A small suction impeller needs its blades closed from above, so that air can't slip back over them. Heights are from the finished blade tops.
- Eleven ABS blades reach from inside the eye to radius 27.4. Their inner tips stand 1.4 higher inside radius 19.95 and can centre a ring. Ridges on the tops are there to be melted.
- The fixed cover's underside is 2 mm up. In it is a round opening of radius 21.45, and the duct's floor begins 3.5 up.
- The eye must stay open to radius 20.
- 13,000 rpm; air leaking round the eye costs suction.
- 200,000 a year.

Leakage back to the eye is the main concern, so the flat ring gets a neck that runs inside the cover's opening. The neck's outer radius is 21.15, which leaves 0.3 mm to the cover, and it ends level with the duct's floor. Its wall is about 1.15, down to the eye's radius of 20, where the blades' tips centre it.

The ring is 1.2 thick and reaches radius 27.5, so 0.8 remains under the cover. A 0.5 radius joins ring and neck.

ABS is chosen because the blades are ABS and the two have to weld. Spinning hardly loads it: 1,050 kg/m³ × (37 m/s)² is 1.4 MPa. It is injection moulded in a plain two-part mould, as nothing is undercut, and a round piece of even wall also stays in balance.

The part in CadQuery (millimetres):

```python
"""Impeller shroud."""

import cadquery as cq

IMPELLER_R = 27.5
EYE_R = 20
EYE_GAP = 0.3
SHROUD_Z = 35.2
DUCT_Z = (38.7, 44.7)
THROAT_R = EYE_R + 1.15 + EYE_GAP

neck_r, neck_h = THROAT_R - EYE_GAP, DUCT_Z[0] - SHROUD_Z
outline = (
    cq.Sketch()
    .polygon(
        [
            (EYE_R, 0),
            (IMPELLER_R, 0),
            (IMPELLER_R, 1.2),
            (neck_r + 0.03, 1.2),
            (neck_r - 0.03, neck_h),
            (EYE_R - 0.04, neck_h),
            (EYE_R, 0),
        ]
    )
    .vertices(cq.selectors.NearestToPointSelector((neck_r + 0.03, 1.2, 0)))
    .fillet(0.5)
    .reset()
)
shroud = cq.Workplane("XZ").placeSketch(outline).revolve(360, (0, 0, 0), (0, 1, 0))

result = shroud
```
